- Carries a tracked sprayer's leg on the side of its track frame.
- Datum: the leg's outer face, at the height of the track beam's axis.
- The leg is a 44.45 mm square tube; its face runs from 27 mm below the datum upward.
- The track frame's side plate stands parallel to it, 64.4 mm outboard, and reaches from 53 mm below to 25 mm above.
- The belt's guide horns pass 116 mm below and 68 mm above.
- Worst load, with two of four legs carrying: 2.2 kN upward at the track's middle, 97.8 mm outboard. The drive adds 0.96 kN lengthwise there. Turning adds 0.9 kN sideways at the floor, 175 mm below the datum.
- Wet soil and liquid feed.
- 120 a year.

At the leg's face the loads bend the stub with 2.2 × 97.8 + 0.9 × 175 = 373 N m upright and 0.96 × 97.8 = 94 N m lengthwise. A closed square section takes both, and twist as well. S235 tube of 44.45 × 3 mm has about 6,070 mm³ of section modulus, so its corner sees (373 + 94) / 6.07 = 77 MPa.

The tube is as wide as the leg. On the side plate it leaves 3 mm above for the weld, and on the leg 5 mm below.

Two square saw cuts, 64.4 mm apart, make the part; the welds need nothing more. As both ends are then shut, a 6 mm hole in the middle of the underside lets hot air out during welding, and water afterwards.

The model, in FreeCAD:

```python
"""Stub. The origin is the tube's middle, 32.2 mm outboard of the leg's face; x runs along the tube and z up."""

import FreeCAD as App
import Part
from FreeCAD import Vector

PLATE_8 = 7.94
VENT = 6
TUBE, TUBE_WALL, TUBE_R = 44.45, 3, 5
LEG_X = 480
GAUGE = 1200
BEAM = 50.8
FRAME_HALF = BEAM / 2 + PLATE_8
STUB_LONG = GAUGE / 2 - FRAME_HALF - LEG_X - TUBE / 2


def rounded_bar(long, wide, high, radius):
    """A bar along x, centred on the origin, with its long edges rounded."""
    bar = Part.makeBox(long, wide, high, Vector(-long / 2, -wide / 2, -high / 2))
    return bar.makeFillet(radius, [e for e in bar.Edges if e.BoundBox.XLength > long / 2])


long = STUB_LONG

tube = rounded_bar(long, TUBE, TUBE, TUBE_R)
tube = tube.cut(rounded_bar(long, TUBE - 2 * TUBE_WALL, TUBE - 2 * TUBE_WALL, TUBE_R - TUBE_WALL))
vent = Part.makeCylinder(VENT / 2, TUBE / 2, Vector(0, 0, -TUBE / 2))

result = tube.cut(vent)
Part.show(result)
```
